A toy robot's face needs a dark window that hides its lamps until 16 red dots light up as eyes. Measured from the centre of the eyes, the opening in the 1.7 mm face wall is 27.6 mm wide and runs from 8.5 mm below to 8.9 mm above; a second opening for a brow jewel, 10.2 mm wide, runs from 7.1 to 11.1 mm above, with a strip of face between the two. The brow round the jewel is raised 0.6 mm above the rest of the face. Beside the window the face's sharp edges are cut back flat, to 19.15 mm ahead of the head's seam at eye height. At eye height the face's outer surface lies 24.4 mm ahead of the head's seam in the middle and 19 mm ahead at 14.6 mm to each side. Behind stands a lamp mask 21 mm wide and 11.6 mm high, its front 14 mm ahead of the seam, with two upright ribs 1.2 mm wide at 9.5 mm either side to back the window. Children will press on it with a thumb, and it must not come out; 200,000 are needed a year.

The window has to pass red light, hide what is behind it and survive a thumb. Smoked polycarbonate does all three, and injection moulding gives the curved face.

Window and brow jewel are one piece on a common flange, 29 mm wide and 22 mm high. It goes in from inside the head, so it can't be pulled out through the face. The flange is 1.2 mm thick and lies 0.1 mm behind the wall. The two raised areas fill their openings with 0.1 mm to spare all round and stop 0.4 mm below the face's main surface, the jewel thus 1 mm below the raised brow, which keeps them from scratches except at the window's two upright edges. There the face is cut back to 19.15 mm and the window still reaches about 19.6 mm, so it stands up to 0.5 mm proud. Before the mould is made, those two edges must be bevelled to end 0.2 mm below the face beside them.

In the openings the wall is 2.6 mm thick. The back is hollowed over a width of 25.8 mm, so the 21 mm mask fits inside and its two ribs reach the window. A push then goes through the ribs, not the flange. The mould parts along the flange, and its core forms the hollow.

The model, in FreeCAD:

```python
"""Visor. Visor and brow gem on one flange, put in from inside.

The head's seam is y = 0 and the face looks toward -y. z is the height above the floor: the centre of the eyes is at z = 236.8.
Outlines are (x, z), and h is the distance ahead of the seam.
"""

import math

import FreeCAD as App
import Part
from FreeCAD import Vector

FRONT = Vector(0, -1, 0)


def both_sides(half):
    """An outline that is symmetric about u = 0, from its one side."""
    return [*half, *((-u, v) for u, v in reversed(half) if u)]


def symmetric(rows):
    return [(level, *both_sides(points)) for level, *points in rows]


WALL = 1.7
DRAFT = 1.2
SLIP = 0.1
OVERRUN = 1.5  # a shell's form runs on past its seam and is trimmed there
ROUND = 99  # a corner that is rounded from the middle of one side to the middle of the next
HEAD_FLOOR, HEAD_TOP = 214.7, 258.3
FACE = symmetric([  # z, (x, h) at the temple, (x, h) at the brow
    (HEAD_FLOOR, (9.5, 7), (4.5, 19.5)), (217.5, (12.6, 9), (5, 23.8)), (222, (15.8, 11.5), (6.5, 25.4)), (229, (18.2, 13), (9, 25.2)),
    (237, (19.2, 13.5), (10, 24.4)),
    (244, (19.3, 13), (10, 23.2)), (250, (17.6, 10.5), (8.8, 20)), (254.5, (13.8, 7.5), (6.6, 15)), (257.2, (8.6, 4.6), (4.1, 9.2)),
    (HEAD_TOP, (3.4, 2), (1.6, 3.8))])
VISOR = both_sides([(0, 241.6), (5.3, 243.6), (6.9, 245.3), (13.8, 245.7), (13.2, 232.6), (7.5, 229.6), (0, 228.3)])
GEM = both_sides([(4.5, 247.9), (5.1, 246.4), (0, 243.9)])
VISOR_RIM = both_sides([(6, 249), (9, 246.9), (12.5, 246.7), (14.1, 245.9), (14.5, 243), (14.4, 238), (14, 232), (8, 228.3), (0, 227)])
VISOR_DEPTH = (0.4, WALL + 0.1, 3)
VISOR_BACK, VISOR_INSIDE = 13.5, 25.8
EYE_Z = 236.8


def spot(u, v, h):
    return Vector(u, -h, v)


def slope(angle):
    return math.tan(math.radians(angle))


def rect(u0, u1, v0, v1):
    return [(u0, v0), (u1, v0), (u1, v1), (u0, v1)]


def around(at, width, height):
    return rect(at[0] - width / 2, at[0] + width / 2, at[1] - height / 2, at[1] + height / 2)


def grown(outline, by):
    """The outline with each side moved out."""
    points = [Vector(u, v, 0) for u, v in outline]
    way = math.copysign(1, sum(a.cross(b).z for a, b in zip(points, points[1:] + points[:1])))
    out = [(b - a).normalize().cross(Vector(0, 0, way)) for a, b in zip(points, points[1:] + points[:1])]
    moved = [p + (m + n) * (by / (1 + m.dot(n))) for p, m, n in zip(points, out[-1:] + out, out)]
    return [(p.x, p.y) for p in moved]


def sides(points, corners=0):
    """The edges of a closed outline through the points, each corner rounded over the given length."""
    count = len(points)
    corners = corners if isinstance(corners, (list, tuple)) else [corners] * count

    def toward(k, other):
        way = points[other % count] - points[k]
        return points[k] + way * (0.5 if corners[k] == ROUND else min(corners[k] / way.Length, 0.4))

    edges = []
    for k in range(count):
        if corners[k]:
            curve = Part.BezierCurve()
            curve.setPoles([toward(k, k - 1), points[k], toward(k, k + 1)])
            edges.append(curve.toShape())
        if not corners[k] == corners[(k + 1) % count] == ROUND:
            edges.append(Part.makeLine(toward(k, k + 1), toward((k + 1) % count, k)))
    return edges


def ring(points, corners=0):
    return Part.Wire(sides(points, corners))


def prism(outline, h0, h1, corner=0, draft=DRAFT, true_at=None):
    """An outline extruded from h0 to h1 and narrowing that way; it has its own size at h0, or at true_at."""
    lean = slope(draft) * math.copysign(1, h1 - h0)
    start = h0 if true_at is None else true_at
    return Part.makeLoft([ring([spot(u, v, h) for u, v in grown(outline, (start - h) * lean)], corner) for h in (h0, h1)], True, True)


def facing(points):
    return sum((a.cross(b) for a, b in zip(points, points[1:] + points[:1])), Vector()).normalize()


def offset_net(net, inset):
    """A net of sections with every facet moved in by inset; the open side moves out."""
    last = len(net) - 1
    middles = [sum(row, Vector()) / len(row) for row in net]
    way = math.copysign(1, facing(net[0]).dot(middles[-1] - middles[0]))
    out = []
    for k, row in enumerate(net):
        end = facing(row) * (way if k else -way) if k in (0, last) else None
        out.append([])
        for i, p in enumerate(row):
            normals = [((row[(i + di) % len(row)] - p) * di).cross((net[k + dk][i] - p) * dk).normalize() * way for di in (1, -1)
                       for dk in (1, -1) if 0 <= k + dk <= last]
            a, b, c = Vector(0.004, 0, 0), Vector(0, 0.004, 0), Vector(0, 0, 0.004)
            wanted = Vector()
            for n in normals + ([end] if end is not None else []):
                weight = 60 if abs(n.dot(FRONT)) < 0.06 or n.dot(FRONT) < -0.95 else 1
                a = a + n * (weight * n.x)
                b = b + n * (weight * n.y)
                c = c + n * (weight * n.z)
                wanted = wanted + n * (weight * inset * (0.3 if n.dot(FRONT) < -0.95 else -1))
            move = (b.cross(c) * wanted.x + c.cross(a) * wanted.y + a.cross(b) * wanted.z) / a.dot(b.cross(c))
            if end is not None:
                move = move + end * (inset * (0.3 if end.dot(FRONT) < -0.95 else -1) - move.dot(end))
            out[-1].append(p + move)
    return out


def faired(net, knots):
    """Sections at even steps on smooth curves through the given ones."""
    last, count, out = len(net) - 1, 2 * len(net), []
    rates = [[(q - p) / (knots[k + 1] - knots[k]) for p, q in zip(net[k], net[k + 1])] for k in range(last)]
    ways = [rates[0]]
    for k in range(1, last):
        share = (knots[k + 1] - knots[k]) / (knots[k + 1] - knots[k - 1])
        ways.append([p * share + q * (1 - share) for p, q in zip(rates[k - 1], rates[k])])
    ways.append(rates[-1])
    for step in range(count + 1):
        s = knots[-1] * step / count
        k = min(sum(s >= knot for knot in knots), last) - 1
        span = knots[k + 1] - knots[k]
        t = (s - knots[k]) / span
        out.append([a * ((1 + 2 * t) * (1 - t) ** 2) + p * (span * t * (1 - t) ** 2) + b * (t * t * (3 - 2 * t)) + q * (span * t * t * (t - 1))
                    for a, b, p, q in zip(net[k], net[k + 1], ways[k], ways[k + 1])])
    return out


def skin(net, inset, corners):
    """The loft through a net of sections, inset by a wall's thickness."""
    knots = [0]
    for a, b in zip(net, net[1:]):
        knots.append(knots[-1] + sum((q - p).Length for p, q in zip(a, b)) / len(a))
    rings = [ring(row, corners) for row in faired(offset_net(net, inset), knots)]
    return Part.makeLoft(rings, True, False, False, 8)


def half_net(rows):
    """The sections of a half shell, drafted all round its seam."""
    seam = [(row[1][0], row[0]) for row in rows] + [(row[-1][0], row[0]) for row in reversed(rows)]
    inward = [(u - a, v - b) for (u, v), (a, b) in zip(grown(seam, -slope(DRAFT)), seam)]
    net = []
    for k, (level, first, *middle, final) in enumerate(rows):
        (u0, v0), (u1, v1) = inward[k], inward[-1 - k]
        shear = v0 if k in (0, len(rows) - 1) else 0
        points = [(first[0] + u0 * h, level + v0 * h, h) for h in (-OVERRUN, first[1])] + [(u, level + shear * h, h) for u, h in middle]
        points += [(final[0] + u1 * h, level + v1 * h, h) for h in (final[1], -OVERRUN)]
        net.append([spot(u, v, h) for u, v, h in points])
    return net


def head_form(inset):
    return skin(half_net(FACE), inset, (0, ROUND, ROUND, ROUND, ROUND, 0))


def face_windows(grow=0):
    return [prism(grown(outline, grow), 10, 30, 0.8, true_at=22) for outline in (VISOR, GEM)]


face, flange, back = VISOR_DEPTH
visor = head_form(face).common(prism(VISOR_RIM, VISOR_BACK, 30, 1, true_at=15))

outside = Part.makeBox(40, 29, 30, Vector(-20, -31, 223)).cut(head_form(flange))
for window in face_windows(-SLIP):
    outside = outside.cut(window)
visor = visor.cut(outside)

inside = head_form(back).common(prism(around((0, EYE_Z), VISOR_INSIDE, 40), VISOR_BACK - 1, 30))
visor = visor.cut(inside)

result = visor
Part.show(result)
```
